We need a small buffer for the rim of an air suction cup. Three of them, evenly spaced, hold a glass sheet 0.6 mm off the metal, less 0.1 mm when full suction pulls it on.

The rim is a flat aluminium ring from Ø85 to Ø98, and the buffers sit on a Ø92 circle. Each has a blind hole, Ø3 and 6 mm deep from the rim's surface, with a 0.3 mm chamfer at its mouth. Nothing may overhang the ring, because air rushes past on both sides.

Together the three take 46 N of suction, and they must grip the sheet well enough to stop a 1 kg load sliding at 3 m/s². They must not scratch glass. Temperature is 0 to 60 °C. Users should be able to replace one without glue. Plan for 6,000 a year.

Soft contact, grip and a steady height point to a firm rubber: silicone of 70 Shore A, compression moulded in one piece.

The head is Ø5 × 0.6 mm. On the Ø92 circle it stays 1 mm from the dish and 0.5 mm from the outer edge of the flat. A 0.3 mm radius round its face leaves a Ø4.4 contact, so 15.3 N presses with about 1 MPa. With a modulus of about 5.5 MPa, the rubber gives by 1 / 5.5 of its 0.6 mm, or about 0.1 mm, and the gap at full suction is 0.5 mm.

Two barbs hold it without glue. They are Ø3.5 in the Ø3 hole, tapered towards the tip to go in and square behind to resist coming out. The stem between them and the head is Ø3.05. Rubber changes shape but hardly shrinks, so the squeezed barbs and the trapped air need somewhere to go. The stem is therefore 4 mm long and leaves 2 mm of the hole empty.

The model, in CadQuery:

```python
"""Pad."""

import cadquery as cq

d = 5
head_h, stem_d, stem_h, barb_d, barb_h = 0.6, 3.05, 4, 3.5, 1.5
PAD_EDGE_R, PAD_BARBS, PAD_BARB_LAND = 0.3, 2, 0.5
LEAD_IN = 0.3

profile = [(0, -head_h), (d / 2, -head_h), (d / 2, 0), (stem_d / 2, 0)]
for k in reversed(range(PAD_BARBS)):
    z = stem_h - (k + 1) * barb_h
    profile += [(stem_d / 2, z), (barb_d / 2, z), (barb_d / 2, z + PAD_BARB_LAND)]
profile += [(stem_d / 2, stem_h), (0, stem_h)]

result = (
    cq.Workplane("XZ")
    .polyline(profile)
    .close()
    .revolve(360, (0, 0, 0), (0, 1, 0))
    .faces(">Z")
    .edges()
    .chamfer(LEAD_IN)
    .faces("<Z")
    .edges()
    .fillet(PAD_EDGE_R)
)
```
